- What it does: lets a gloved hand turn the worm shaft of a valve's gearbox, seven turns for a full stroke.
- Datum: the outward face of the hub's flange, on the shaft's axis.
- Hub: steel, flange 38 mm in diameter, with a 24 mm pilot standing 12 mm outward, which carries the wheel.
- A 4 mm pin is driven radially through the hub, 8 mm behind the datum face, after the wheel is on. A punch needs a free line to it.
- Pipe flanges, 165 mm across, have their axis 160 mm below the shaft's and come to 51 mm behind the datum face; hands need that space.
- Working torque: up to 2.7 Nm, for no more than 50 N at the rim.
- Abuse: 200 N at the rim.
- Indoors and outdoors, wet.
- 2,000 a year.

At 204 mm across, 2.7 Nm takes about 30 N at the middle of the rim. A wheel pressed from 2.28 mm DC01 sheet is light, welds readily to the steel hub, and takes paint against the wet.

The dish leans outward, so the whole rim lies in front of the hub's flange face. That leaves the punch a free line to the pin and keeps the full 51 mm for hands behind the wheel.

The edge is curled into a rim 22 mm thick, which gives a round grip and turns the cut edge in toward the hub. Twelve shallow dimples, 2 mm deep, keep a wet glove from slipping.

Four spokes, 24 mm wide, remain between the windows. If one spoke took the whole 200 N, its root would see 13.6 Nm / 219 mm³ = 62 MPa. A pressed rib along each one stiffens it against being leaned on. The centre hole is 24.2 mm, so it drops over the pilot.

CAD program (FreeCAD, mm):

```python
"""Handwheel. Its origin is the brief's datum; z points back to the gearbox, so outward is -z."""

import math

import FreeCAD as App
import Part
from FreeCAD import Vector

X, Y, Z = Vector(1, 0, 0), Vector(0, 1, 0), Vector(0, 0, 1)

HANDWHEEL_R = 102
RIM_R = 11
RIM_Z = -11
HANDWHEEL_T, CENTRE_R, WINDOW_R, SPOKE_W, SPOKE_RIB = 2.28, 34, 80, 24, (8, 3)
GRIP_R, GRIP_DEPTH, GRIP_PITCH = 14, 2, 15
HUB_SIZES = (30, 12, 38, 4, 24, 12)  # boss, flange and pilot: diameter and length of each


def outline(points):
    """A face through corners (u, v) or (u, v, radius)."""
    corners = [Vector(p[0], 0, p[1]) for p in points]
    arcs, ends = [], []
    for i, p in enumerate(points):
        corner = corners[i]
        if len(p) == 2:
            ends.append((corner, corner))
            continue
        radius = p[2]
        back = (corners[i - 1] - corner).normalize()
        ahead = (corners[(i + 1) % len(corners)] - corner).normalize()
        half = back.getAngle(ahead) / 2
        length = radius / math.tan(half)
        first, last = corner + back * length, corner + ahead * length
        middle = corner + (back + ahead).normalize() * (radius / math.sin(half) - radius)
        arcs.append((i, Part.Arc(first, middle, last).toShape()))
        ends.append((first, last))
    arcs = dict(arcs)
    edges = []
    for i in range(len(ends)):
        if i in arcs:
            edges.append(arcs[i])
        edges.append(Part.LineSegment(ends[i][1], ends[(i + 1) % len(ends)][0]).toShape())
    return Part.Face(Part.Wire(edges))


def turn(points):
    """Revolves corners (radius, height) about z."""
    return Part.makeSolid(outline(points).revolve(Vector(0, 0, 0), Z, 360))


def handwheel_form(inset):
    """All that lies within the dish's outer face, less inset; the rim is curled."""
    r, rim = HANDWHEEL_R - RIM_R, RIM_R - inset
    start = Vector(CENTRE_R - 2, 0, -HANDWHEEL_T)
    to_rim = Vector(r, 0, RIM_Z) - start
    slope = math.asin(RIM_R / to_rim.Length) - math.atan(to_rim.z / to_rim.x)
    knee = (start.x + inset * math.tan(slope / 2), start.z + inset, 12 + inset)
    corner = (r + rim, knee[1] - (r + rim - knee[0]) * math.tan(slope), rim)
    top = [(r + rim, RIM_Z + rim, rim - 0.01), (r - 1, RIM_Z + rim), (r - 1, RIM_R), (0, RIM_R)]
    form = turn([(0, knee[1]), knee, corner, *top])

    # Round-ended ribs along the spokes
    rib_r = SPOKE_RIB[0] - inset
    rib_z = SPOKE_RIB[0] - SPOKE_RIB[1]
    near, far = Vector(8, 0, rib_z), Vector(WINDOW_R - CENTRE_R + 2, 0, rib_z)
    rib = Part.makeCylinder(rib_r, far.x - near.x, near, X).multiFuse([
        Part.makeSphere(rib_r, near, X, -90, 0, 360),
        Part.makeSphere(rib_r, far, X, 0, 90, 360),
    ])
    rib = rib.transformed(App.Placement(start, App.Rotation(Y, math.degrees(slope))).toMatrix())
    ribs = [rib.rotated(Vector(0, 0, 0), Z, 90 * k) for k in range(4)]
    form = form.multiFuse(ribs).removeSplitter()

    # Finger grips around the rim
    reach = RIM_R + GRIP_R - GRIP_DEPTH
    out, down = reach * math.cos(math.radians(-30)), reach * math.sin(math.radians(-30))
    grip = Part.makeSphere(GRIP_R + inset, Vector(r + out, 0, RIM_Z + down))
    grips = [grip.rotated(Vector(0, 0, 0), Z, 45 + 90 * k + GRIP_PITCH * n) for k in range(4) for n in (-1, 0, 1)]
    return form.cut(grips)


def handwheel_windows():
    base, height = Vector(0, 0, -3 * RIM_R), 6 * RIM_R
    window = Part.makeBox(WINDOW_R, WINDOW_R, height, Vector(SPOKE_W / 2, SPOKE_W / 2, base.z))
    window = window.common(Part.makeCylinder(WINDOW_R, height, base))
    window = window.cut(Part.makeCylinder(CENTRE_R, height, base)).Solids[0]

    def uprights(low, high):
        return [e for e in window.Edges
                if e.BoundBox.ZLength > height / 2
                and low < math.hypot(e.CenterOfMass.x, e.CenterOfMass.y) < high]

    window = window.makeFillet(11, uprights(WINDOW_R - 1, WINDOW_R + 1))
    window = window.makeFillet(5, uprights(CENTRE_R - 1, CENTRE_R + 1))
    return [window.rotated(Vector(0, 0, 0), Z, 90 * k) for k in range(4)]


wheel = handwheel_form(0).cut(handwheel_form(HANDWHEEL_T))
wheel = wheel.cut(handwheel_windows())
wheel = wheel.cut(Part.makeCylinder(HUB_SIZES[4] / 2 + 0.1, 3 * RIM_R, Vector(0, 0, -1.5 * RIM_R)))

result = wheel.removeSplitter()
Part.show(result)
```
